Both ends of a toothed pulley need a guide that stops a 25 mm belt from walking off; with two to a pulley that makes 20,000 a year. The pulley's teeth are 40.4 mm across and end in a flat face, from which a 33 mm hub continues; in the hub, right against that face, runs a groove 0.5 wide and 0.4 deep. The belt's back runs at about 44 mm across, the belt leans on the guide only lightly, and the pulley turns at up to 3,000 rpm both ways, so nothing may work loose.

Light side load and a plain ring shape point to 1 mm DC01, blanked, flared and blackened. Soft sheet also lets the ring be fixed by its own metal, with no screw or weld.

The bore is 33.1 mm, a slip fit on the hub. The ring lies flat against the teeth almost out to their tips, then leans away from the belt by 12 degrees. A wandering belt meets a slope there, not an edge. At 47 mm across, the rim stands about 1.5 mm above the belt's back.

Once in place, a ring punch dents the outer face 0.25 mm deep round the bore. The displaced metal flows inward as a tongue 0.5 thick and fills the hub's groove all round. That locks the flange against the toothed face.

The model, in CadQuery:

```python
"""Pulley flange. A ring punch dents it round the bore and drives a tongue into the hub's groove."""

import math
import cadquery as cq

PULLEY_HUB_D = 33
RIM_D, RIM_FLAT_D, RIM_T, RIM_FLARE = 47, 41, 1, 12
STAKE_W, STAKE_DEPTH, STAKE_DENT = 0.5, 0.4, 0.25  # each flange is staked into a groove of the hub


def tan(degrees):
    return math.tan(math.radians(degrees))


def bend_ends(x, z, radius):
    """Where a bend's arc meets the flat and the flare, from the (radius, z) of its sharp corner."""
    length = radius * tan(RIM_FLARE / 2)
    flare = math.radians(RIM_FLARE)
    return (x - length, z), (x + length * math.cos(flare), z + length * math.sin(flare))


RIM_BORE = PULLEY_HUB_D + 0.1

bore, tongue = RIM_BORE / 2, PULLEY_HUB_D / 2 - STAKE_DEPTH
dent = bore + (bore - tongue) * STAKE_W / STAKE_DENT
bend, outer = RIM_FLAT_D / 2, RIM_D / 2
rise = (outer - bend) * tan(RIM_FLARE)
under_flat, under_flare = bend_ends(bend, 0, 3 + RIM_T)
over_flat, over_flare = bend_ends(bend - RIM_T * tan(RIM_FLARE / 2), RIM_T, 3)

flange = (
    cq.Workplane("XZ")
    .moveTo(tongue, 0)
    .lineTo(*under_flat)
    .tangentArcPoint(under_flare, relative=False)
    .lineTo(outer, rise)
    .lineTo(outer, rise + RIM_T / math.cos(math.radians(RIM_FLARE)))
    .lineTo(*over_flare)
    .tangentArcPoint(over_flat, relative=False)
    .lineTo(dent, RIM_T)
    .lineTo(dent, RIM_T - STAKE_DENT)
    .lineTo(bore, RIM_T - STAKE_DENT)
    .lineTo(bore, STAKE_W)
    .lineTo(tongue, STAKE_W)
    .close()
    .revolve(360, (0, 0, 0), (0, 1, 0))
)

result = flange
```
